A gearbox in a 145 g toy car needs a shaft that carries its last gear and, overhung, a wheel. Heights are from the housing's seam, outward positive. A 13-tooth, module 0.5 pinion 11.25 mm away, toothed from 5.0 to 7.6 mm, must turn the shaft at 1/2.38 of its speed. Its teeth have a 20° pressure angle and a profile shift of 0.15 module, and measure 7.75 mm across the tips and 5.15 mm across the roots. The outer wall, from 7.9 to 9.3 mm, has a 5.78 mm hole; the inner bearing is 4.79 mm wide at mid-length and runs from -1.4 mm to a floor at -7.9 mm. A loose gear with a 4.93 mm bore turns on the shaft between -1.3 and 5.3 mm. The wheel's socket, 5.5 mm round and 3.8 mm across two flats, spans 16.3 to 19.9 mm, and a 1.7 mm tapping screw enters from the end down to 13.7 mm. Stall torque is 0.04 N m, wheel load 0.5 N, speed 100 rpm. Quantity: 100,000 a year.

The ratio asks for 31 teeth. Gear and shaft are one acetal moulding, so no joint between them has to pass the 0.04 N m, and the shaft can run directly in the housing's plastic.

The mould parts at the gear's inner face, 5.4 mm from the seam, and the shaft tapers both ways from there. The journal is 4.8 mm at the gear and slims toward its foot; the outer end has its nominal 5.4 mm, and 3.7 mm across flats, where the wheel's socket begins. The flats carry the wheel's torque, so the screw only has to hold the wheel on.

A solid bar would sink as it cools. A 2.4 mm core enters 15.2 mm from the foot and the 1.3 mm screw pilot 8.5 mm from the outer end, which leaves 3.2 mm solid between them. A 7 mm collar beside the gear meets the outer wall with 0.1 mm of play. The foot stops 0.9 mm above the floor, so the gate mark there touches nothing.

The model, in build123d:

```python
"""Output shaft."""

import math
from build123d import *

LOW = (Align.CENTER, Align.CENTER, Align.MIN)
DRAFT = 1
FINE_DRAFT = 0.6
TRACK = 79
WHEEL_W = 6
WHEEL_SOCKET = 3.6
BOX_HALF = 9.3
BOX_FLOOR = 1.4
BOX_ROOM = BOX_HALF - BOX_FLOOR
BOX_Y = 20.2
MODULE = 0.5
PRESSURE_ANGLE = 20
BACKLASH = 0.1
OUTPUT_WHEEL = (31, 0.5, 1.1, 1.45)
END_PLAY = 0.1
LEAD_IN = 0.3
OUTPUT_BACK, OUTPUT_W, OUTPUT_COLLAR_D = 5.4, 2.1, 7
SHAFT_D, SHAFT_FLATS, SHAFT_FLATS_FROM = 5.4, 3.7, 10.5  # the TT gearbox's double-flat shaft
JOURNAL_D, SHAFT_CORE_D, SHAFT_CORE_L, SHAFT_PILOT_D, SHAFT_PILOT_L = 4.8, 2.4, 15.2, 1.3, 8.5
SHAFT_FOOT = -7  # the gated end stands 0.9 off the floor; the output wheel bears on the loose gear
WHEEL_AT = TRACK / 2 - BOX_Y
SHAFT_END = WHEEL_AT - WHEEL_W / 2 + WHEEL_SOCKET


def polar(radius, angle):
    return radius * math.cos(math.radians(angle)), radius * math.sin(math.radians(angle))


def lean(height, draft=DRAFT):
    return height * math.tan(math.radians(draft))


def bore(diameter, start, end, draft=0.0):
    """A hole along z that opens at start, with a lead-in there; with draft it has its diameter half way down."""
    way, r, taper = math.copysign(1, end - start), diameter / 2, lean(abs(end - start) / 2, draft)
    with BuildPart() as hole:
        with BuildSketch(Plane.XZ):
            Polygon((0, start), (r + taper + LEAD_IN, start), (r + taper, start + way * LEAD_IN), (r - taper, end), (0, end), align=None)
        revolve(axis=Axis.Z)
    return hole.part


def shaft_radius(z, size=SHAFT_D):
    """The output shaft has its size where the wheel's socket begins, and draft."""
    return size / 2 + lean(SHAFT_END - WHEEL_SOCKET - z, FINE_DRAFT)


def journal_radius(z):
    return JOURNAL_D / 2 - lean(OUTPUT_BACK - z, FINE_DRAFT)


def tip_radius(gear):
    return MODULE * (gear[0] / 2 + gear[1] + gear[2])


def root_radius(gear):
    return MODULE * (gear[0] / 2 + gear[1] - gear[3])


def base_radius(gear):
    return MODULE * gear[0] / 2 * math.cos(math.radians(PRESSURE_ANGLE))


def half_tooth(gear, radius):
    """Half the angle that an involute tooth covers at this radius, in degrees."""
    teeth, shift = gear[:2]
    involute, pressure = lambda a: math.tan(a) - a, math.radians(PRESSURE_ANGLE)
    thickness = MODULE * (math.pi / 2 + 2 * shift * math.tan(pressure)) - BACKLASH / 2
    return math.degrees(thickness / (MODULE * teeth) + involute(pressure) - involute(math.acos(min(base_radius(gear) / radius, 1))))


def spur(gear, phase=0.0):
    """The outline of a spur gear. Phase 0 puts a tooth on +x, 0.5 a gap."""
    step, root, tip = 360 / gear[0], root_radius(gear), tip_radius(gear)
    foot = max(base_radius(gear), root)
    radii = (foot, foot + 0.4 * (tip - foot), tip)
    with BuildSketch() as outline:
        with BuildLine():
            for k in range(gear[0]):
                at = (k + phase) * step
                flank = lambda r, way: polar(r, at + way * half_tooth(gear, r))
                for way in (-1, 1):
                    ThreePointArc(*[flank(r, way) for r in radii])
                    if foot > root:
                        Line(flank(root, way), flank(foot, way))
                Line(flank(tip, -1), flank(tip, 1))
                Line(flank(root, 1), polar(root, at + step - half_tooth(gear, root)))
        make_face()
    return outline.sketch


teeth, foot, collar = spur(OUTPUT_WHEEL, 0.5), SHAFT_FOOT, BOX_ROOM - END_PLAY
pilot = bore(SHAFT_PILOT_D, SHAFT_END, SHAFT_END - SHAFT_PILOT_L, FINE_DRAFT)
with BuildPart() as shaft:
    with BuildSketch(Plane.XZ):
        Polygon((0, foot), (journal_radius(foot) - LEAD_IN, foot), (journal_radius(foot + LEAD_IN), foot + LEAD_IN), (JOURNAL_D / 2, OUTPUT_BACK), (OUTPUT_COLLAR_D / 2, OUTPUT_BACK), (OUTPUT_COLLAR_D / 2, collar),
                (shaft_radius(collar), collar), (shaft_radius(SHAFT_END - LEAD_IN), SHAFT_END - LEAD_IN), (shaft_radius(SHAFT_END) - LEAD_IN, SHAFT_END), (0, SHAFT_END), align=None)
    revolve(axis=Axis.Z)
    extrude(Pos(0, 0, OUTPUT_BACK) * teeth, amount=OUTPUT_W, dir=(0, 0, 1))
    with BuildSketch(Plane.YZ):
        Polygon((shaft_radius(SHAFT_FLATS_FROM, SHAFT_FLATS), SHAFT_FLATS_FROM), (SHAFT_D, SHAFT_FLATS_FROM), (SHAFT_D, SHAFT_END), (shaft_radius(SHAFT_END, SHAFT_FLATS), SHAFT_END), align=None)
        mirror(about=Plane.YZ)
    extrude(amount=SHAFT_D, both=True, mode=Mode.SUBTRACT)
    add(pilot, mode=Mode.SUBTRACT)
    with Locations((0, 0, foot)):
        Cone(SHAFT_CORE_D / 2, SHAFT_CORE_D / 2 - lean(SHAFT_CORE_L, FINE_DRAFT), SHAFT_CORE_L, align=LOW, mode=Mode.SUBTRACT)

result = shaft.part
```
